Design the flat arm that carries one motor of a teaching quadcopter, 4,000 a year. Distances run outward from the craft's centre.
- The arm lies on a hub plate that ends at 52 mm, and is held by two M3 screws at 47 mm, 11 mm to either side.
- The motor's axis is at 117 mm. Its 26 mm foot has four M3 threads on a cross of 16 and 19 mm, at 45° to the arm, and a 7 mm clip on its shaft protrudes below.
- A fin 1.5 mm thick stands under the centre line. Its hook swings up through the arm at a slant, for which it needs the length from 136 to 152 mm, and bears on the top at 158 to 162 mm.
- A guard hangs from an M3 bolt at 168 mm.

The motor lifts with up to 9 N, and crashes are frequent.

The fin gives the depth, so the arm can stay a 1.5 mm plate. Between hub and hook it is a beam with the motor near its middle: 9 N x 70 x 43 / 113 = 240 N mm. Across the shaft hole 19 mm of width remains, which gives about 34 MPa. The large reserve is for crashes, and so is the choice of 7075-T6, which yields near 500 MPa. Laser cutting makes the whole outline and every hole in one pass.

Width follows the fasteners: about 30 mm at the root screws, 27 mm under the motor and some 13 mm between them, where the fin does the work.

The motor's holes are four equal radial slots from 8 to 9.5 mm, so the motor fits in any quarter turn and its leads can face the hub. An 8 mm hole clears the shaft clip by 0.5 mm all round. The hook's slot is 1.7 mm wide, which leaves the fin 0.2 mm of play.

CAD program (CadQuery, mm):

```python
"""Arm."""

import math
import cadquery as cq

FRAME = 1.5
M3_HOLE = 3.2
TAB_SLOT = FRAME + 0.2  # takes a stiffener on edge
MOTOR_XY = 82.7
MOTOR_R = MOTOR_XY * math.sqrt(2)
ROOT_BOLTS = [(47.0, 11.0), (47.0, -11.0)]
TIP_BOLT = 168.0
HOOK_NECK = 152.0
HOOK_SLOT_START = 136.0
ARM_EDGE = [(40, 8, 2), (44, 15.2, 3.5), (51.5, 15.2, 3.5), (54, 10, 3), (67, 9.5, 40), (86, 6.5, 40), (101, 7.5, 20), (111, 13.5, 14), (123, 13.5, 14), (143, 7, 40), (173.5, 5.3, 5.2)]
MOTOR_HOLES = [(8.0, 45), (9.5, 135), (8.0, 225), (9.5, 315)]  # radius, angle: the standard 16 x 19 cross, M3


def outline(corners):
    """A closed outline through corners (x, y, radius)."""
    points, bends = [cq.Vector(*c[:2]) for c in corners], []
    for k, (_, _, radius) in enumerate(corners):
        here = points[k]
        back, on = (points[k - 1] - here).normalized(), (points[(k + 1) % len(points)] - here).normalized()
        half = back.getAngle(on) / 2
        run = radius / math.tan(half)
        crown = here + (back + on).normalized() * (radius / math.sin(half) - radius)
        bends.append((here + back * run, crown, here + on * run))
    last = bends[-1][2]
    wire = cq.Workplane("XY").moveTo(last.x, last.y)
    for start, crown, end in bends:
        wire = wire.lineTo(start.x, start.y).threePointArc(crown.toTuple()[:2], end.toTuple()[:2])
    return wire.close()


def tab_slot(tab):
    """Middle and length of the round-ended slot that takes a tab."""
    return sum(tab) / 2, tab[1] - tab[0] + TAB_SLOT


middle, length = tab_slot((HOOK_SLOT_START, HOOK_NECK))
(near, _), (far, _) = MOTOR_HOLES[:2]

arm = outline([(x, -y, r) for x, y, r in ARM_EDGE] + ARM_EDGE[::-1]).extrude(FRAME)
arm = (
    arm.faces(">Z").workplane(origin=(0, 0, FRAME))
    .pushPoints([(middle, 0)])
    .slot2D(length, TAB_SLOT)
    .cutThruAll()
)
arm = (
    arm.faces(">Z").workplane(origin=(MOTOR_R, 0, FRAME))
    .circle(4)  # clears the shaft's clip
    .cutThruAll()
)
arm = (
    arm.faces(">Z").workplane(origin=(MOTOR_R, 0, FRAME))
    .polarArray((near + far) / 2, MOTOR_HOLES[0][1], 360, 4)
    .slot2D(far - near + M3_HOLE, M3_HOLE)
    .cutThruAll()
)
arm = (
    arm.faces(">Z").workplane(origin=(0, 0, FRAME))
    .pushPoints([*ROOT_BOLTS, (TIP_BOLT, 0)])
    .hole(M3_HOLE)
)

result = arm
```
